Background: the tool dock of a small printer has a thin plastic cover, and a drag chain is anchored to its side. Both need something firm inside. Measure from the front face of the dock's upright plate, on its centreline, at the level of all the screws.

- The upright plate is 6 mm thick, with two M4 screws from behind at x = ±10 mm.
- The cover is 66 mm wide and 71 mm deep outside, with 2.5 mm walls. Its front corners have a radius of 2.5 mm inside. It takes two M3 screws in front, at x = ±14, and two in each side, 23 and 61 mm ahead of the plate.
- The right side's screws also hold the chain's bracket, which may pull with 20 N.
- A circuit board ends 5 mm below the screws; the cover's roof begins 10.5 mm above them.
- It travels with the tool, so it should be light.
- 100 a year.

All the screws lie in one plane, so a flat plate with threads in its edges does the job. I laser-cut it from 8 mm 6061. That thickness leaves 2 mm of metal above and below an M4 thread, and 1 mm between plate and circuit board.

It is 60.6 mm wide and 68.3 mm deep, which leaves 0.2 mm to the cover's walls. The screws then pull the plastic against aluminium without bending it far. The front corners are rounded to 3 mm to follow the cover.

A 30 x 37 mm window takes out 24 g. The rim behind it is 18 mm deep, enough for the M4 screws, which enter by 10 mm and carry the chain's pull back to the upright plate. The edges are tapped in a jig.

CAD program (FreeCAD, mm):

```python
"""Dock frame. Its origin is on the underside, 4 mm below the level of the screws; the front points to -Y."""

import FreeCAD as App
import Part
from FreeCAD import Vector
import math

X, Y = Vector(1, 0, 0), Vector(0, 1, 0)
BOTH = (-1, 1)
PITCH = {2: 0.4, 2.5: 0.45, 3: 0.5, 4: 0.7, 5: 0.8, 6: 1.0}
DRILL_POINT = 118
SLIDE_Y = (277, 308)
HEAD_PLATE_T = 6
HEAD_PLATE_Y = SLIDE_Y[0] - HEAD_PLATE_T
DOCK_W = 66
DOCK_Y = 200
FRAME_Z, FRAME_W = (268, 276), 60.6
ANGLE_T = 2


class Screw:
    """A standard screw: the face under its head, the way it points, and the thickness that it clamps."""

    def __init__(self, name, at, along, grip):
        self.name, self.at, self.along, self.grip = name, at, along, grip

    @property
    def d(self):
        return float(self.name.split(" M")[1].split("x")[0])

    @property
    def length(self):
        return float(self.name.split("x")[1])


class Bore:
    """A tapped blind hole from its mouth inward."""

    def __init__(self, at, along, d, depth):
        self.at, self.along, self.d, self.depth = at, along, d, depth

    @property
    def core(self):
        """Diameter and depth of the drill under a thread."""
        return round(self.d - PITCH[self.d], 2), self.depth + math.ceil(4 * PITCH[self.d]) / 2


def screws(name, spots, along, grip):
    return [Screw(name, Vector(*spot), along, grip) for spot in spots]


def tapped(group):
    """Threads for the screws: blind to a pitch and a half past their tips."""
    return [Bore(s.at + s.along * s.grip, s.along, s.d, math.ceil(2 * (s.length - s.grip + 1.5 * PITCH[s.d])) / 2) for s in group]


def bore_shape(hole, origin):
    at, point = hole.at - origin, 1 / math.tan(math.radians(DRILL_POINT / 2))
    core, depth = hole.core
    thread = Part.makeCylinder(hole.d / 2, hole.depth, at, hole.along)
    drilled = Part.makeCylinder(core / 2, depth - hole.depth, at + hole.along * hole.depth, hole.along)
    tip = Part.makeCone(core / 2, 0, point * core / 2, at + hole.along * depth, hole.along)
    return thread.fuse([drilled, tip])


def drill(piece, holes, origin):
    """Cuts the holes in the piece that is built about that origin."""
    for h in holes:
        piece = piece.cut(bore_shape(h, origin))
    return piece


def span(across, up, level, origin):
    """A block between limits."""
    corner = Vector(across[0], up[0], level[0]) - origin
    return Part.makeBox(across[1] - across[0], up[1] - up[0], level[1] - level[0], corner)


def upright_edges(block):
    middle = block.BoundBox.Center.z
    return [e for e in block.Edges if abs(e.CenterOfMass.z - middle) < 0.01]


def about(width, middle=0):
    return middle - width / 2, middle + width / 2


def mid(limits):
    return sum(limits) / 2


FRAME_SCREWS = screws("ISO10642 M4x16", [(s * 10, SLIDE_Y[0], mid(FRAME_Z)) for s in BOTH], -Y, HEAD_PLATE_T)
DOCK_GRIP = (DOCK_W - FRAME_W) / 2
DOCK_SIDE_SPOTS = [(y, mid(FRAME_Z)) for y in (210, 248)]
DOCK_SCREWS = (screws("ISO7380 M3x8", [(s * 14, DOCK_Y, mid(FRAME_Z)) for s in BOTH], Y, DOCK_GRIP)
               + screws("ISO7380 M3x8", [(-DOCK_W / 2, y, z) for y, z in DOCK_SIDE_SPOTS], X, DOCK_GRIP))
ANGLE_SCREWS = screws("ISO7380 M3x10", [(DOCK_W / 2 + ANGLE_T, y, z) for y, z in DOCK_SIDE_SPOTS], -X, DOCK_GRIP + ANGLE_T)
DOCK_FRAME = Vector(0, HEAD_PLATE_Y, FRAME_Z[0])
DOCK_FRAME_HOLES = tapped(FRAME_SCREWS + DOCK_SCREWS + ANGLE_SCREWS)

frame = span(about(FRAME_W), (DOCK_Y + DOCK_GRIP, HEAD_PLATE_Y), FRAME_Z, DOCK_FRAME)
front = DOCK_Y + DOCK_GRIP - HEAD_PLATE_Y
frame = frame.makeFillet(3, [e for e in upright_edges(frame) if abs(e.CenterOfMass.y - front) < 0.01])
window = span(about(30), (DOCK_Y + 16, HEAD_PLATE_Y - 18), FRAME_Z, DOCK_FRAME)
frame = frame.cut(window.makeFillet(4, upright_edges(window)))
frame = drill(frame, DOCK_FRAME_HOLES, DOCK_FRAME)

result = frame.removeSplitter()
Part.show(result)
```
